- Keeps rain and hands off the gear on the right of a folding mast. A 2.4 GHz antenna stands inside and must radiate through it.
- Datum: tray top, the robot's centre plane (x outward) and the mast shaft's axis (y forward). The tray runs from y = -103 to 355.
- The mast swings within x = 32. A bearing block begins at x = 48 and is 107 high.
- Crossing between them: the shaft's 26 mm sleeve, 65 up at y = 0, and a 14 mm sleeve, 28 up at y = 66. The cover comes off upward, past both.
- The mast's foot needs the tray free beside it, from y = -45 to 111.
- M5 threads: x = 29, at y = 329, 223 and -67.
- Tray edge: a lip at x = 140 to 144, 16 high.
- Inside: antenna top 138 up at x = 116, y = 289; crank 132 up.
- 60 a year.

Metal would blind the antenna, and an injection mould is too dear for 60 a year. So I vacuum-form ABS over one simple form, trim it on a router and paint it. The hood's skin is about four times its footprint, and even with 60 mm of spare sheet all round to draw on, the sheet thins to about half. So it starts 5 mm thick, to leave the drawn 2.5 mm on average; the roof stays thicker and the walls come out thinner. The form sets the inside, so the gaps in there hold.

The hood is 153 mm high, which leaves about 10 mm between the antenna's tip and the rounded outer edge. Its inner wall starts at x = 41, in the gap between mast and bearing block. The walls lean by 1.5 to 15°, so the sheet leaves its form; at the block's top the inner wall still clears it by nearly 2 mm.

Two slots, 30 and 18 mm wide and open below, let the cover drop over the sleeves. A flange reaches in to x = 18 for the three screws, and is cut away beside the mast's foot.

The other walls end 3 mm above the tray, so the flange seats first and rain runs out. Notches 9 mm wide and 18 high pass the tray's lip, and a slit parts the front wall from the flange.

The model, in build123d:

```python
"""Right cover. Here x points to the robot's left and y to its rear; the mast shaft's axis lies at y = 379, and the tray's top at z = 0."""

import functools
from math import cos, radians, sin, tan
from typing import NamedTuple
from build123d import *

TRAY_W = 288
TRAY_Z = 436
TRAY_T = 4
TRAY_LIP = 20
TRAY_TOP = TRAY_Z + TRAY_T
COVER_X, COVER_Y, COVER_H, COVER_T = (41, 148), (25, 470), 153, 2.5
COVER_LEAN = (1.5, 2.5, 3.5, 15)  # inner, outer, front and rear wall
COVER_R = (9, 35, 18, 6)  # inner, outer, front and rear edges
COVER_FLANGE_X, COVER_FLANGE_LAP, COVER_SCREW_X, COVER_SCREW_Y, COVER_GAP_Y = 18, 12, 29, (50, 156, 446), (268, 424)
COVER_RELIEF, COVER_SLIT = 3, (5, 12)  # the walls stand off the tray, so that the flange seats and rain runs out; a slit parts the front wall from the flange
MAST_Y = 379
MAST_Z = 505
LINK_OFFSET = (-66, -37)
GEARBOX_X = 86
GEARBOX_W = 52
WORM_Z = -36
HAND_HOLE = 10
PITCH = {3: 0.5, 4: 0.7, 5: 0.8, 6: 1, 8: 1.25, 10: 1.5, 12: 1.5, 16: 1.5}
CLEAR = {3: 3.4, 4: 4.5, 5: 5.5, 6: 6.6, 8: 9, 10: 11}
X = Vector(1, 0, 0)
Y = Vector(0, 1, 0)
CUT = Mode.SUBTRACT
ON_BASE = (Align.CENTER, Align.CENTER, Align.MIN)


class Drilled(NamedTuple):
    """A machined hole. kind: "plain", "tap", "ream" or "flat" (a counterbore); a blind tapped hole is drilled three pitches deeper than its thread."""
    at: tuple
    along: Vector
    d: float
    depth: float
    kind: str = "plain"
    blind: bool = False


def outline(points, plane=Plane.XY):
    """A sketch through (u, v) or (u, v, corner radius)."""
    with BuildSketch(plane) as sketch:
        with BuildLine():
            Polyline(*(p[:2] for p in points), close=True)
        make_face()
        for u, v, r in (p for p in points if len(p) == 3):
            fillet(sketch.vertices().sort_by_distance((u, v, 0))[0], r)
    return sketch.sketch


def rod(at, along, d, length, mode=Mode.ADD):
    with Locations(Plane(origin=at, z_dir=along)):
        Cylinder(d / 2, length, align=ON_BASE, mode=mode)


def block(x, y, z, mode=Mode.ADD):
    with Locations((sum(x) / 2, sum(y) / 2, sum(z) / 2)):
        Box(*(abs(b - a) for a, b in (x, y, z)), mode=mode)


def drill(holes):
    for h in holes:
        rod(h.at, h.along, h.d, h.depth, CUT)
        if h.blind and h.kind == "tap":
            rod(h.at, h.along, h.d - PITCH[h.d], h.depth + 3 * PITCH[h.d], CUT)


def pierce(plane, points, d, depth):
    """Round holes at points of a plane, so deep to both sides of it."""
    with Locations(*(plane.location * Pos(*p) for p in points)):
        Cylinder(d / 2, 2 * depth, mode=CUT)


@functools.cache
def cover_body(side, wall):
    """A cover's solid on z = 0, so far inside its skin; its walls run on below."""
    (x0, x1), (y0, y1), top, low = COVER_X, COVER_Y, COVER_H - wall, -10
    inner, outer, front, rear = (tan(radians(a)) for a in COVER_LEAN)
    r_inner, r_outer, r_front, r_rear = (r - wall for r in COVER_R)
    with BuildPart() as part:
        extrude(outline([(side * (x0 + wall + inner * low), low), (side * (x1 - wall - outer * low), low), (side * (x1 - wall - outer * top), top, r_outer), (side * (x0 + wall + inner * top), top)], Plane.XZ), 2 * y1, both=True)
        extrude(outline([(y0 + wall + front * low, low), (y1 - wall - rear * low, low), (y1 - wall - rear * COVER_H, COVER_H), (y0 + wall + front * COVER_H, COVER_H)], Plane.YZ), 2 * x1, both=True, mode=Mode.INTERSECT)
        facing = lambda way: max(part.faces().filter_by(GeomType.PLANE), key=lambda f: f.normal_at().dot(way))
        rising = lambda face: [e for e in face.edges() if e.center().Z > low + 1]
        fillet([e for e in rising(facing(-Y)) if side * e.center().X > x0 + 15], r_front)
        fillet([e for e in rising(facing(-side * X)) if e.center().Y < y1 - 60], r_inner)
        fillet(rising(facing(Y)), r_rear)
    return part.part


COVER_SLOTS = [(MAST_Y, 30, MAST_Z - TRAY_TOP), (MAST_Y + LINK_OFFSET[0], 18, MAST_Z + LINK_OFFSET[1] - TRAY_TOP)]  # y, width and height of the round end
COVER_NOTCH = (TRAY_W / 2 - TRAY_T, 2 * TRAY_T + 1, TRAY_LIP - TRAY_T + 2)  # middle, width and height
WORM_AT = (GEARBOX_X + GEARBOX_W / 2, MAST_Z + WORM_Z)


def cover_holes(side):
    """The left cover's back has the hole for the worm's key, square to its wall."""
    lean, high = radians(COVER_LEAN[3]), WORM_AT[1] - TRAY_TOP
    return [Drilled((WORM_AT[0], COVER_Y[1] - high * tan(lean), high), Vector(0, -cos(lean), -sin(lean)), HAND_HOLE, COVER_T + 1)] * (side > 0)


def cover_gap(side):
    """Where the flange makes way for the mast's foot and the links."""
    with BuildSketch() as sketch:
        with Locations((side * (COVER_X[0] - 15.2), sum(COVER_GAP_Y) / 2)):
            RectangleRounded(30, COVER_GAP_Y[1] - COVER_GAP_Y[0], 9)
    return sketch.sketch


side = -1

with BuildPart() as part:
    add(cover_body(side, 0))
    block((side * COVER_FLANGE_X, side * (COVER_X[0] + COVER_FLANGE_LAP)), COVER_Y, (0, COVER_T))
    add(cover_body(side, COVER_T), mode=CUT)
    split(bisect_by=Plane.XY)
    block((side * (COVER_X[0] + COVER_FLANGE_LAP), side * TRAY_W), (0, 2 * COVER_Y[1]), (0, COVER_RELIEF), CUT)
    extrude(cover_gap(side), COVER_T + 1, mode=CUT)
    with Locations((side * COVER_NOTCH[0], COVER_Y[1] / 2, 0)):
        Box(COVER_NOTCH[1], 2 * COVER_Y[1], 2 * COVER_NOTCH[2], mode=CUT)
    with Locations((side * (COVER_X[0] + COVER_FLANGE_LAP + COVER_SLIT[0] / 2), COVER_Y[0], 0)):
        Box(COVER_SLIT[0], 20, 2 * COVER_SLIT[1], mode=CUT)
    for y, width, high in COVER_SLOTS:
        with BuildSketch(Plane.YZ):
            with Locations((y, 0)):
                SlotCenterToCenter(2 * high, width, rotation=90)
        extrude(amount=side * (COVER_X[0] + 10), mode=CUT)
    pierce(Plane.XY, [(side * COVER_SCREW_X, y) for y in COVER_SCREW_Y], CLEAR[5], COVER_T)
    drill(cover_holes(side))

result = part.part
```
